- Needed: 20,000 a year, to clamp the left end of an indoor lock bar to the plate behind it.
- Datum, in mm: x inward from the bar's end, y rearward from the centreline, z from the bar's back.
- It sits in a channel 36 wide with its floor at z 4. From z 23 the channel is 38.6 wide; its top is at z 25. The next piece starts at x 12.8.
- An M5 x 30 button-head bolt, head 9.5 x 2.75, runs rearward at x 6, z 13.5 into a thread from y 21 to 27. Preload is 6 kN.
- A 3 mm key reaches the bolt from the front. After tightening, the key must be shut out by something that can be undone only from the top, which the closed door hides.
- Two M3 screws enter from the front at x 10, z 7 and 20, and reach 5 deep.

The bolt sets the inside. Its head seats at y -3.7, so a 30 mm bolt reaches 5.3 mm into the plate's thread. The 10 mm bore in front takes the head, which the channel's front wall keeps captive, and lets the key in. Under the head, 6 kN on 44 mm² makes 135 MPa, about half the yield of 6061-T6.

To shut the key out, an M4 thread comes down from the top at y -12 and breaks into the bore. A set screw run down it stands across the key's path.

The body is 35.95 mm wide in its 36 mm seat, so the bolt can bed it on the rear wall without dragging hard on the M3 screws. It is 12.5 mm long, which leaves at least 1 mm beside the bore. At the top it widens to a 38 mm flange that closes the channel's end, and starts 0.3 mm above the ledge so that the block rests on the floor alone.

The block is sawn from extruded bar, milled, drilled, tapped and anodised.

The model, in CadQuery:

```python
"""Left end block."""

import cadquery as cq

WIDTH = 42
HEIGHT = 25
EDGE_R = 0.4
GAP = 0.3
FLANGE_W = 38
FLOOR = 4
COVER_T = 2
LEDGE_Z = HEIGHT - COVER_T
FLANGE_Z = LEDGE_Z + GAP  # underside of the flange
PITCH = {3: 0.5, 4: 0.7, 5: 0.8}
BLOCK_L = 12.5
SEAT_W = 36
SEAT_PLAY = 0.05
BLOCK_W = SEAT_W - SEAT_PLAY
BOLT_IN = 6
BOLT_Z = 13.5
BOLT_HOLE = 5.8
BOLT_BORE = 10
BOLT_SEAT_Y = -3.7
SCREW_IN, SCREW_Z = 10, (7, 20)
THREAD_DEPTH, DRILL_DEPTH = 6, 8
TAMPER_Y, TAMPER_MOUTH = -12, 5.2
MOUTH_DEPTH = 1.5

sides = (
    cq.Workplane("XY")
    .pushPoints([(0, -WIDTH / 2), (0, WIDTH / 2)])
    .box(2 * BLOCK_L, WIDTH - BLOCK_W, FLANGE_Z, centered=(True, True, False))
)

piece = (
    cq.Workplane("XY", origin=(0, 0, FLOOR))
    .box(BLOCK_L, FLANGE_W, HEIGHT - FLOOR, centered=(False, True, False))
    .edges("|Y and >Z")
    .fillet(EDGE_R)
    .cut(sides)
)

piece = (
    piece.copyWorkplane(cq.Workplane("XZ", origin=(0, -BLOCK_W / 2, 0)))
    .pushPoints([(BOLT_IN, BOLT_Z)])
    .cboreHole(BOLT_HOLE, BOLT_BORE, BLOCK_W / 2 + BOLT_SEAT_Y)
    .pushPoints([(SCREW_IN, z) for z in SCREW_Z])
    .cboreHole(3 - PITCH[3], 3, THREAD_DEPTH, DRILL_DEPTH)  # M3
)

piece = (
    piece.copyWorkplane(cq.Workplane("XY", origin=(0, 0, HEIGHT)))
    .pushPoints([(BOLT_IN, TAMPER_Y)])
    .cboreHole(4, TAMPER_MOUTH, MOUTH_DEPTH, HEIGHT - BOLT_Z)  # M4
)

result = piece
```
